A servo needs a plate between its motor room and gear room. Datum: plan centre on the lower joint face, z up.

- Case below z 0, cover above z 2.6: outline 20 x 40.6 mm; openings 17.4 x 38 mm, corners cut 2.4 mm from the 2 mm screws at (±7.9, ±18.2). Each joint takes a 0.9 mm sealing cord.
- Motor at (0, -10.1): face z -2.2, boss 5 x 1.2 mm, M1.6 screws at x ±5, pinion diameter 3.48 up to z 1.4.
- Gear 1 at (0, -1.1): diameter 15.72, z 0.2 to 1.2, fitted after the motor. Its pin's bush is 3.5 x 1.6 mm, top at z 0.2.
- Gear 2, above the motor: fixed 1.5 mm pin from z 2.5; gear rests at z 5.6, hollow 6.7 mm wide inside, teeth 15.39 mm across from z 1.6.
- Bearing at (0, 10.3): bore 5, z 2 to 5, 119 N sideways.
- Output wheel, on this bearing: diameter 16.96, underside z 3.4, hub 10.6 mm wide from z 2. The cover holds the upper ends of its shaft and of both gear pins.
- Potentiometer beneath it: face z -1.2, pilot 4.5, shaft 3; ears at z -5.4, 1.7 mm screws at x ±6.6.
- 50,000 a year.

So many positions in one piece suit a moulding, and one mould then fixes the gear centres at their lower ends; the cover fixes the upper ones. PA6-GF30 gives the stiffness.

A 5.02 mm bore centres the motor. Over its pinion stands a hood with a 1.2 mm roof and a window towards gear 1. A 3.4 mm boss on the roof grips the short pin in a hole 3.1 mm deep. Gear 1's well has a radius of 8.05 mm and a second cut 0.8 mm further from the motor, so the gear drops past the roof and slides into mesh.

The bearing rides on a hollow 5 mm boss. At its step, 1.5 mm below the load, bending is 119 x 1.5 / 10 = 18 MPa before stress concentration. A foot 10 mm across and three ribs spread the load into the 1.2 mm floor. Towards gear 1 there is no rib, and the gear's well trims the foot to 2.55 mm from the bearing's axis.

Lips locate both neighbours. The seal grooves are 1.05 x 0.65 mm and leave an outer rim of only 0.3 mm, which is the part's weak spot in moulding and handling.

The model, in CadQuery:

```python
"""Gear deck. The lower joint face lies at z 25 here, so each z is 25 mm more than in the brief."""

import math
import cadquery as cq

CASE_W, CASE_L, CASE_R = 20, 40.6, 1
DECK_Z = 25
TOP_Z = 27.6
WALL = 1.2
SCREW_X, SCREW_Y, SCREW_HOLE = 7.9, 18.2, 2.2
SCREWS = [(i * SCREW_X, j * SCREW_Y) for j in (1, -1) for i in (1, -1)]
ROOM_WALL, ROOM_CORNER, ROOM_R = 1.3, 2.4, 3  # the eight-sided room: wall, cut corner from the screw, radius
LIP_PLAY, LIP_W, LIP_H, LEAD_IN = 0.05, 0.8, 1, 0.3  # locating lips
GROOVE_W = 1.05
GROOVE_DEEP = 0.65
STAGES = [(0.3, 9, 51, 0.3), (0.3, 10, 50, 0.35), (0.4, 10, 35, 0.35), (0.4, 16, 41, 0.3)]
CENTRES = [m * (pinion + wheel) / 2 for m, pinion, wheel, _ in STAGES]
OUTPUT_Y = 10.3
MIDDLE_Y = OUTPUT_Y - CENTRES[3]
MOTOR_Y = MIDDLE_Y - CENTRES[0]
WHEEL_FACE = [1, 1.4, 2.2, 4.4]
END_FLOAT, OUTPUT_FLOAT, RUN_GAP = 0.2, 0.1, 0.2
PROUD, EDGE = 0.1, 0.1  # a thrust face above the face round it; a broken edge
FIRST_Z = DECK_Z + RUN_GAP
SECOND_Z = FIRST_Z + WHEEL_FACE[0] + END_FLOAT + RUN_GAP
OUTPUT_Z = SECOND_Z + WHEEL_FACE[1] + END_FLOAT + RUN_GAP
THIRD_Z = OUTPUT_Z + WHEEL_FACE[3] + OUTPUT_FLOAT + RUN_GAP
WHEEL_Z = [FIRST_Z, SECOND_Z, THIRD_Z, OUTPUT_Z]  # underside of the wheel of each stage
WHEEL_TOP = [z + face for z, face in zip(WHEEL_Z, WHEEL_FACE)]
SHORT_PIN_L = 10
HOOD_BORE = 1.49
BELL_ROOF = 2
BUSH_D = 3.5
BUSH_L = 1.6
BUSH_BOSS = 5.5
SHORT_PIN_PROUD = 0.3
HUB_L = 1.4
LOWER_BEARING = (5, 9, 3)
FLOOR_Z = DECK_Z
WELL_R, WELL_SLIDE, LIP_GAP = 8.05, 0.8, 5.6  # gear 1 is lowered beside the hood, then slid into mesh
HOOD_R, HOOD_ROOM_R, HOOD_ROOF, HOOD_BOSS = 3, 2, 1.2, 3.4
PEDESTAL_D, POT_SHAFT_HOLE, DECK_RIB_W, DECK_RIB_H = 5.9, 3.2, 0.9, 1.6
PEDESTAL_FOOT_D = 10  # level with the ribs, it spreads the lower bearing's load into them and the floor
MOTOR_RING_D, MOTOR_FOOT_D, PILOT_PLAY = 7.5, 4, 0.02  # motor and potentiometer are centred by their bosses in the deck
MOTOR_Z = 22.8
MOTOR_BOSS = 5
MOTOR_BOSS_H = 1.2
MOTOR_SCREW_X = 5
MOTOR_SCREW_HOLE = 1.8
POT_H = 5
POT_EAR_X = 6.6
POT_EAR_D = 3.4
POT_EAR_T = 0.8
POT_PILOT = 4.5
POT_SCREW_L = 5
POT_SCREW_PILOT = 1.5
POT_Z = FLOOR_Z - WALL
ROOM_X, ROOM_Y = CASE_W / 2 - ROOM_WALL, CASE_L / 2 - ROOM_WALL
DECK_BUSH_Z, TOP_BUSH_Z = FIRST_Z - BUSH_L, WHEEL_TOP[2] + PROUD + END_FLOAT
SHORT_PIN_Z = TOP_BUSH_Z + BUSH_L + SHORT_PIN_PROUD - SHORT_PIN_L
BELL_TOP_Z = THIRD_Z - END_FLOAT - RUN_GAP
HOOD_Z, HOOD_TOP = SECOND_Z, BELL_TOP_Z - BELL_ROOF - PROUD
MOTOR_SCREWS = [(k * MOTOR_SCREW_X, MOTOR_Y) for k in (1, -1)]
LOWER_BEARING_Z = OUTPUT_Z - HUB_L
LOWER_BEARING_TOP = LOWER_BEARING_Z + LOWER_BEARING[2]


def level(z, y=0):
    return cq.Workplane("XY", origin=(0, y, z))


def cone(bottom, top, height, y, z, x=0):
    return cq.Solid.makeCone(bottom, top, height, cq.Vector(x, y, z))


def room(z, height, grow=0.0):
    """The eight-sided room inside the four screws; lips, grooves and gaskets follow it."""
    x, y = ROOM_X + grow, ROOM_Y + grow
    diagonal = SCREW_X + SCREW_Y - (ROOM_CORNER - grow) * math.sqrt(2)
    half = [(x, x - diagonal), (x, diagonal - x), (diagonal - y, y), (y - diagonal, y)]
    outline = half + [(-u, -v) for u, v in half]
    return level(z).polyline(outline).close().extrude(height).edges("|Z").fillet(ROOM_R + grow)


def groove(z, height):
    return room(z, height, GROOVE_W - LIP_PLAY).cut(room(z, height, -LIP_PLAY))


def lip(z, way, high):
    """A locating lip with its lead-in, standing on the joint face at z."""
    return (
        room(z, way * high, -LIP_PLAY)
        .faces(">Z" if way > 0 else "<Z")
        .edges()
        .chamfer(min(LEAD_IN, high / 3))
        .cut(room(z, way * high, -LIP_PLAY - LIP_W))
    )


def hood_room():
    """The bore that centres the motor, the pinion's room under the hood, and the window in which gear 1 meets it."""
    pilot = (MOTOR_BOSS + PILOT_PLAY) / 2
    high = HOOD_Z - MOTOR_Z
    return (
        level(MOTOR_Z, MOTOR_Y)
        .circle(pilot)
        .extrude(high)
        .intersect(level(MOTOR_Z, MIDDLE_Y).circle(WELL_R).extrude(high))
        .union(level(MOTOR_Z, MOTOR_Y).circle(HOOD_ROOM_R).extrude(high))
        .union(level(MOTOR_Z, MOTOR_Y).circle(pilot).extrude(MOTOR_BOSS_H + RUN_GAP))
        .union(cone(pilot + LEAD_IN, pilot, LEAD_IN, MOTOR_Y, MOTOR_Z))
    )


# rim with a gasket groove on each side; the floor fills the lower lip
deck = (
    level(DECK_Z)
    .rect(CASE_W, CASE_L)
    .extrude(TOP_Z - DECK_Z)
    .edges("|Z")
    .fillet(CASE_R)
    .cut(groove(TOP_Z, -GROOVE_DEEP))
    .cut(groove(DECK_Z, GROOVE_DEEP))
    .union(lip(DECK_Z, -1, WALL))
)
# the upper lip is broken beside gear 1's well, and lower under the output wheel
for side, high in ((-1, LIP_H), (1, OUTPUT_Z - RUN_GAP - TOP_Z)):
    part_y = MIDDLE_Y + side * (LIP_GAP + CASE_L) / 2
    deck = deck.union(lip(TOP_Z, 1, high).intersect(level(TOP_Z, part_y).box(CASE_W, CASE_L, 4 * LIP_H)))
deck = (
    deck.cut(room(FLOOR_Z, TOP_Z - FLOOR_Z, -LIP_PLAY - LIP_W))
    .union(room(POT_Z, WALL, -LIP_PLAY - LIP_W))
    .cut(level(DECK_Z).pushPoints(SCREWS).circle(SCREW_HOLE / 2).extrude(TOP_Z - DECK_Z))
)

# ribbed pedestal for the lower bearing, on its foot
bearing_seat = (
    level(FLOOR_Z, OUTPUT_Y)
    .circle(LOWER_BEARING[0] / 2)
    .extrude(LOWER_BEARING_TOP - PROUD - FLOOR_Z)
    .faces(">Z")
    .edges()
    .chamfer(LEAD_IN)
)
rib_l = ROOM_Y - OUTPUT_Y - LIP_W / 2
deck = (
    deck.union(cone(PEDESTAL_FOOT_D / 2 + LIP_PLAY, PEDESTAL_FOOT_D / 2, DECK_RIB_H, OUTPUT_Y, FLOOR_Z))
    .union(cone(PEDESTAL_D / 2 + LIP_PLAY, PEDESTAL_D / 2, LOWER_BEARING_Z - FLOOR_Z, OUTPUT_Y, FLOOR_Z))
    .union(bearing_seat)
    .union(level(FLOOR_Z, OUTPUT_Y).rect(2 * ROOM_X - LIP_W, DECK_RIB_W).extrude(DECK_RIB_H))
    .union(level(FLOOR_Z, OUTPUT_Y + rib_l / 2).rect(DECK_RIB_W, rib_l).extrude(DECK_RIB_H))
)

# hood over the motor pinion, with the short pin's boss
deck = deck.union(level(FLOOR_Z, MOTOR_Y).circle(HOOD_R).extrude(HOOD_Z + HOOD_ROOF - FLOOR_Z)).union(
    level(FLOOR_Z, MOTOR_Y).circle(HOOD_BOSS / 2).extrude(HOOD_TOP - FLOOR_Z)
)

# gear 1's well, and its way in beside the hood's roof
well_h = HOOD_Z + HOOD_ROOF - FLOOR_Z
well = (
    level(FLOOR_Z, MIDDLE_Y)
    .circle(WELL_R)
    .extrude(well_h)
    .cut(level(FLOOR_Z, MOTOR_Y).circle(MOTOR_BOSS / 2 - EDGE).extrude(well_h))
)
deck = deck.cut(well).cut(level(FLOOR_Z, MIDDLE_Y + WELL_SLIDE).circle(WELL_R).extrude(well_h))

# underside: the motor's ring and feet, bush boss, potentiometer bosses
deck = (
    deck.union(level(MOTOR_Z, MOTOR_Y).circle(MOTOR_RING_D / 2).extrude(POT_Z - MOTOR_Z))
    .union(
        level(MOTOR_Z, MOTOR_Y).slot2D(2 * MOTOR_SCREW_X + MOTOR_FOOT_D, MOTOR_FOOT_D).extrude(POT_Z - MOTOR_Z)
    )
    .union(level(MOTOR_Z, MIDDLE_Y).circle(BUSH_BOSS / 2).extrude(POT_Z - MOTOR_Z))
)
ear_z = POT_Z - POT_H + POT_EAR_T
for x in (POT_EAR_X, -POT_EAR_X):
    deck = deck.union(cone(POT_EAR_D / 2 - LIP_PLAY, POT_EAR_D / 2, POT_Z - ear_z, OUTPUT_Y, ear_z, x)).cut(
        cone(POT_SCREW_PILOT / 2, POT_SCREW_PILOT / 2 - LIP_PLAY, POT_SCREW_L - LEAD_IN, OUTPUT_Y, ear_z, x)
    )

# holes
deck = (
    deck.cut(hood_room())
    .cut(level(MOTOR_Z).pushPoints(MOTOR_SCREWS).circle(MOTOR_SCREW_HOLE / 2).extrude(FLOOR_Z - MOTOR_Z))
    .cut(level(DECK_BUSH_Z, MIDDLE_Y).circle(BUSH_D / 2).extrude(FLOOR_Z - DECK_BUSH_Z))
    .cut(cone(BUSH_D / 2, BUSH_D / 2 + LEAD_IN, LEAD_IN, MIDDLE_Y, FLOOR_Z - LEAD_IN))
    .cut(level(SHORT_PIN_Z, MOTOR_Y).circle(HOOD_BORE / 2).extrude(HOOD_TOP - SHORT_PIN_Z))
    .cut(cone(HOOD_BORE / 2, HOOD_BORE / 2 + 2 * EDGE, 2 * EDGE, MOTOR_Y, HOOD_TOP - 2 * EDGE))
    .cut(cone(POT_SHAFT_HOLE / 2 + 0.07, POT_SHAFT_HOLE / 2, LOWER_BEARING_TOP - POT_Z, OUTPUT_Y, POT_Z))
    .cut(level(POT_Z, OUTPUT_Y).circle((POT_PILOT + PILOT_PLAY) / 2).extrude(1))
    .cut(cone(POT_PILOT / 2 + LEAD_IN, POT_PILOT / 2, LEAD_IN, OUTPUT_Y, POT_Z))
)

result = deck
```
